Design the front left arm of a folding drone, 100,000 a year, taking x outward from the rotor axis and z up from the arm's underside. A 7 x 20 mm motor that needs cooling lies along it at z 6.2 with its face at x -9.2, the rotor's upper bush (4 mm across, 2 high) starts at z 11.5 with a 15.5 mm crown wheel turning under it, and a cover closes it from below with screw points at (0, ±10.3) and (-36.5, 0), z 6.9. It turns 112° on a tapered 5.6 mm post at (-69.2, 1.8), between faces at z 1.45 and 12.9, with two 0.7 mm motor wires passing beneath; a sprung nose of 1.2 mm radius catches it at both ends, and a full-height stop meets its side 5.3 to 7.7 mm from the post's axis. Thrust is 0.45 N, a hand may push 20 N sideways at the rotor, and a propeller guard must clip to the outer end. A cap with slots at 60, 180 and 300° about the rotor axis is glued on top, round a 6 mm tower.

The hand's push is the governing load: 20 x 69.2 / 6.5 = 213 N where the arm meets its stop. A hollow wall would cave in there, so the heel is solid and runs out into both side walls. Spread over 2.4 mm by about 10 mm of height, that is under 10 MPa.

The rest is an inverted ABS trough with 0.9 mm walls, 10.2 mm wide and 12.4 to 14 mm deep, moulded open side down so that motor, wheel and wires are laid in from below. Two saddles hold the motor, end stops fix it lengthwise, and eight 2.4 mm holes above it let air in.

The bush presses into a 3.95 mm seat in a small tower on the pod. The knuckle's bore follows the post's taper with 0.1 mm of play per side and has two upright detent grooves. Its lower face is at z 1.6, which leaves the wires their passage near the axis. A slotted socket at the pod's outer end takes the guard.

The model, in CadQuery:

```python
"""Front left arm."""

import math
import cadquery as cq

WALL = 0.9
CASE_WALL = 1.1
DRAFT = 0.75
EDGE_BLEND = 0.5
SIDES = (1, -1)
FAR = 150
RUNNING = 0.2
SMALL_PILOT = 0.95
FRONT_ROTOR, FRONT_HEADING, FRONT_HINGE, FRONT_FOLD = (82.5, -61.8, 26.2), -26.8, (21.5, -29), 111.8
ARM_HALF, ARM_RISE, ARM_DRAFT = 5.1, 2.2, 0.8
POD_R, POD_H = 9.4, 12.4
FRONT_KNEE, FRONT_ROOT_Z, FRONT_SKEW = -52.7, 12.7, 40
FRONT_HEEL = -64.5
HEEL_FILL = -61.8
KNUCKLE_R, POST_D, POST_DRAFT, WIRE_GAP = 4.6, 5.6, 0.8, 1.6
EAR_Y = 10.3
EAR_D = 4.4
EAR_H = 6.9
STUD_D = 2.8
GUARD_PLAN, GUARD_H, GUARD_FLOOR, GUARD_SLOT = [(2.6, 8.95), (11.7, 5.4, 5), (12.8, 0, 10)], 7.3, 1.9, 2.6
VENT_D, VENT_FIRST, VENT_PITCH, VENT_ROW = 2.4, -12.2, 4.1, 2.1
ROOT_SCREW_X = -36.5
TAB_END = 9.5
TAB_HALF = 1.5
CAP_SLOTS, POD_WINDOW = (60, 180, 300), (5.7, 3.6)  # the windows' radius and width
LEAF_NOSE = 1.2
DETENT = 0.4
MOTOR_D = 7
MOTOR_LENGTH = 20
MOTOR_FACE = -9.2
MOTOR_Z = 6.2
SHAFT_D = 1.5
BUSH_D = 4
BUSH_H = 2
BUSH_Z = (1.2, POD_H - WALL)
TOWER_D, TOWER_TOP = 6, 14.4


def tan(angle):
    return math.tan(math.radians(angle))


def polar(r, angle, about=(0, 0)):
    return about[0] + r * math.cos(math.radians(angle)), about[1] + r * math.sin(math.radians(angle))


def anticlockwise(corners):
    area = sum(a[0] * b[1] - b[0] * a[1] for a, b in zip(corners, [*corners[1:], corners[0]]))
    return list(corners) if area > 0 else list(corners)[::-1]


def outline(corners, on=None):
    """A closed wire through corners (x, y) or (x, y, radius)."""
    corners, turns = anticlockwise(corners), []
    for before, corner, after in zip([corners[-1], *corners], corners, [*corners[1:], corners[0]]):
        at = cq.Vector(*corner[:2])
        if len(corner) == 2:
            turns.append([at])
            continue
        back, ahead = (cq.Vector(*before[:2]) - at).normalized(), (cq.Vector(*after[:2]) - at).normalized()
        half, r = math.acos(back.dot(ahead)) / 2, corner[2]
        turns.append([
            at + back * (r / math.tan(half)),
            at + (back + ahead).normalized() * (r / math.sin(half) - r),
            at + ahead * (r / math.tan(half)),
        ])
    here = turns[0][-1]
    path = (on or cq.Workplane("XY")).moveTo(here.x, here.y)
    for turn in [*turns[1:], turns[0]]:
        if (turn[0] - here).Length > 1e-6:
            path = path.lineTo(turn[0].x, turn[0].y)
        if len(turn) == 3:
            path = path.threePointArc(turn[1], turn[2])
        here = turn[-1]
    return path.close()


def disc(at, d):
    return cq.Workplane("XY").moveTo(at[0], at[1]).circle(d / 2)


def box(x0, x1, y0, y1):
    return [(x0, y0), (x1, y0), (x1, y1), (x0, y1)]


def centred(w, h, at=(0, 0)):
    return box(at[0] - w / 2, at[0] + w / 2, at[1] - h / 2, at[1] + h / 2)


def flipped(corners, x=1, y=1):
    return [(x * c[0], y * c[1], *c[2:]) for c in corners]


def inset(corners, by):
    """The same corners with each edge moved inward."""
    corners, out = anticlockwise(corners), []
    normals = [cq.Vector(a[1] - b[1], b[0] - a[0]).normalized() for a, b in zip(corners, [*corners[1:], corners[0]])]
    for k, corner in enumerate(corners):
        m, n = normals[k - 1], normals[k]
        turn = m.x * n.y - m.y * n.x
        radius = [max(corner[2] - math.copysign(1, turn) * by, 0.2)] if len(corner) > 2 else []
        out.append((corner[0] + by * (n.y - m.y) / turn, corner[1] + by * (m.x - n.x) / turn, *radius))
    return out


def below(line):
    """All that lies under a side view's line."""
    return [*line, (line[-1][0], -FAR), (line[0][0], -FAR)]


def pad(sketch, z0, z1, draft=0.0):
    """Extrudes a sketch from z0 to z1, narrowing by the draft as it goes."""
    sketch = outline(sketch) if isinstance(sketch, list) else sketch
    solid = sketch.extrude(abs(z1 - z0), taper=draft)
    if z1 < z0:
        solid = solid.mirror("XY")
    return solid.translate((0, 0, z0))


def across(corners, plane="XZ", half=FAR):
    """Extrudes a side view both ways."""
    return outline(corners, cq.Workplane(plane).workplane(offset=-half)).extrude(2 * half)


def pilot(at, d, z0, z1):
    """A screw's blind pilot hole from z0, with its lead-in."""
    way = math.copysign(1, z1 - z0)
    return (
        cq.Workplane("XZ")
        .polyline([(0, z0 - way), (d / 2 + 0.25, z0 - way), (d / 2 + 0.25, z0), (d / 2, z0 + 0.3 * way), (d / 2, z1), (0, z1)])
        .close()
        .revolve(360, (0, 0), (0, 1))
        .translate((at[0], at[1], 0))
    )


def hinge_on_arm():
    x, y = FRONT_HINGE[0] - FRONT_ROTOR[0], FRONT_HINGE[1] - FRONT_ROTOR[1]
    c, s = polar(1, -FRONT_HEADING)
    return x * c - y * s, x * s + y * c


def arm_plan():
    hx, hy = hinge_on_arm()
    return [(0, -ARM_HALF), (0, ARM_HALF), (hx, ARM_HALF), (hx, hy), (FRONT_HEEL, -ARM_HALF, 1.2)]


def arm_top(x):
    return POD_H + (-POD_R - x) * tan(ARM_RISE)


def arm_underside():
    """The side view of the arm's lower edge; it steps up at the knuckle, where the leads pass."""
    x = hinge_on_arm()[0] + KNUCKLE_R + 1.2
    return [(-90, WIRE_GAP), (x, WIRE_GAP), (x + 0.8, 0), (30, 0)]


def beam(wall, top):
    """The arm's plan, up to a side view's line; the outside has blended shoulders."""
    part = pad(inset(arm_plan(), wall), 0, 18, ARM_DRAFT).intersect(across(below([(x, z - wall) for x, z in top])))
    if not wall:
        part = part.faces(">Z").edges().fillet(EDGE_BLEND)
    return part


def arm_skin(wall=0.0):
    """Beam and pod; with a wall, the room in them."""
    knee, root, skew = FRONT_KNEE, FRONT_ROOT_Z, FRONT_SKEW
    ramp = cq.Plane(
        origin=(knee + 0.4 * wall, 0, -wall),
        xDir=(*polar(1, -skew), 0),
        normal=(*polar(1, -90 - skew), 0),
    )
    slope = [(-40, -5), (-2.4, -5), (-2.4, root - 0.01), (2.4, 2 * arm_top(knee) - root), (2.4, 30), (-40, 30)]
    root_beam = beam(wall, [(-90, root), (30, root)]).cut(across(box(-2.4, 90, -5, 30), ramp, 40))
    return (
        beam(wall, [(x, arm_top(x)) for x in (-90, 30)])
        .cut(pad(box(-POD_R + 2, 30, -10, 10), 0, 20))
        .cut(across(slope, ramp, 40))
        .union(root_beam)
        .union(pad(disc((0, 0), 2 * (POD_R - wall)), 0, POD_H - wall, DRAFT))
    )


SADDLES = (VENT_FIRST - VENT_PITCH / 2, VENT_FIRST - 3.5 * VENT_PITCH)


def guard_plan():
    return [*flipped(GUARD_PLAN[:2], y=-1), *GUARD_PLAN[::-1]]


def pod_window(start, end):
    """A slot along an arc about the rotor's axis."""
    r, half, middle = POD_WINDOW[0], POD_WINDOW[1] / 2, (start + end) / 2
    return (
        cq.Workplane("XY")
        .moveTo(*polar(r + half, start))
        .threePointArc(polar(r + half, middle), polar(r + half, end))
        .threePointArc(polar(half, end + 90, polar(r, end)), polar(r - half, end))
        .threePointArc(polar(r - half, middle), polar(r - half, start))
        .threePointArc(polar(half, start - 90, polar(r, start)), polar(r + half, start))
        .close()
    )


def arm():
    hinge, low, top = hinge_on_arm(), WIRE_GAP, FRONT_ROOT_Z
    seat = BUSH_Z[1] + BUSH_H
    core = arm_skin(WALL / 2)
    part = arm_skin().union(pad(guard_plan(), 0, GUARD_H, DRAFT)).cut(arm_skin(WALL))

    socket = (  # socket for a propeller guard
        pad(inset(guard_plan(), CASE_WALL), GUARD_H, GUARD_FLOOR, DRAFT)
        .intersect(pad(box(8.6, 14, -7, 7), 0, GUARD_H))
        .cut(pad(disc((0, 0), 2 * POD_R + 0.1), 0, GUARD_H + 1, DRAFT))
        .cut(pad(box(8, POD_R + 0.9, -GUARD_SLOT + 0.3, GUARD_SLOT - 0.3), 0, GUARD_H + 1, DRAFT))
    )
    part = part.cut(socket).cut(pad(box(POD_R + 1.2, 16, -GUARD_SLOT, GUARD_SLOT), GUARD_H, GUARD_FLOOR, DRAFT))
    part = part.cut(pad(box(0, TAB_END + 0.2, -TAB_HALF - 0.15, TAB_HALF + 0.15), 0, CASE_WALL))  # seat for the cover's tab

    stud = [
        (-STUD_D / 2, POD_R - 0.8),
        (STUD_D / 2, POD_R - 0.8),
        (STUD_D / 2, EAR_Y + STUD_D / 2, STUD_D / 2),
        (-STUD_D / 2, EAR_Y + STUD_D / 2, STUD_D / 2),
    ]
    for s in SIDES:  # screw studs over the cover's ears
        part = (
            part.union(pad(flipped(stud, y=s), EAR_H, POD_H - 0.1, DRAFT))
            .cut(pad(flipped(centred(EAR_D + 0.3, 4, at=(0, POD_R)), y=s), 0, EAR_H, 0.5))
            .cut(pilot((0, s * EAR_Y), SMALL_PILOT, EAR_H, EAR_H + 3.8))
        )
    part = part.union(pad(disc((ROOT_SCREW_X, 0), STUD_D), arm_top(ROOT_SCREW_X) - 0.5, EAR_H, DRAFT))
    part = part.cut(pilot((ROOT_SCREW_X, 0), SMALL_PILOT, EAR_H, EAR_H + 4.4))

    part = part.union(pad(disc((0, 0), TOWER_D), POD_H - 0.5, TOWER_TOP))  # upper bush seat
    for angle in CAP_SLOTS:  # windows under the cap, between its slots
        part = part.cut(pad(pod_window(angle + 40, angle + 80), POD_H - WALL, POD_H))
    part = part.cut(pilot((0, 0), BUSH_D - 0.05, BUSH_Z[1], seat))
    part = part.cut(pad(disc((0, 0), SHAFT_D + 0.5), seat, TOWER_TOP))

    saddle_width = 2 * ARM_HALF - 1.4 - 10 * tan(ARM_DRAFT)
    for x in SADDLES:  # motor saddles and end stops
        part = part.union(pad(centred(WALL + 0.1, saddle_width, at=(x, 0)), arm_top(x) - 0.5, MOTOR_Z, 0.5))
    motor = (
        cq.Workplane("YZ", origin=(MOTOR_FACE - MOTOR_LENGTH, 0, MOTOR_Z - 0.05))
        .circle((MOTOR_D + 0.1) / 2)
        .extrude(MOTOR_LENGTH)
    )
    part = part.cut(motor)
    for x in (MOTOR_FACE + 0.7, MOTOR_FACE - MOTOR_LENGTH - 0.7):
        part = part.union(pad(centred(WALL + 0.1, saddle_width, at=(x, 0)), arm_top(x) - 0.5, MOTOR_Z + 2.6, 0.5))

    # a solid heel behind the face that meets the stop
    rim = hinge[0] + KNUCKLE_R + 0.3  # the fill runs out into both walls in gussets
    heel = [
        (hinge[0], -ARM_HALF),
        (HEEL_FILL + 3.8, -ARM_HALF),
        (HEEL_FILL, -3.1),
        (rim, 0.7),
        (rim, 2.9),
        (HEEL_FILL + 2, ARM_HALF),
        (hinge[0], ARM_HALF),
    ]
    part = part.union(pad(heel, top - 0.5, low, 0.5).intersect(core))

    for k in range(4):
        for s in SIDES:
            part = part.cut(pad(disc((VENT_FIRST - k * VENT_PITCH, s * VENT_ROW), VENT_D), POD_H - 1.2, 16))

    part = part.union(pad(disc(hinge, 2 * KNUCKLE_R + 0.1), low, top, 0.5))  # knuckle with its two detent grooves
    part = part.union(pad(disc(hinge, 2 * KNUCKLE_R + 0.8), top, low, 0.5).intersect(core))
    part = part.cut(pad(disc(hinge, POST_D + RUNNING + 2 * (top - low) * tan(POST_DRAFT)), top, low, POST_DRAFT))
    for angle in (0, FRONT_FOLD):
        groove = polar(KNUCKLE_R - DETENT + LEAF_NOSE, 180 - FRONT_HEADING - angle, hinge)
        part = part.cut(pad(disc(groove, 2 * LEAF_NOSE + 0.15), top, low, 0.5))
    return part.cut(across(below(arm_underside())))


result = arm()
```
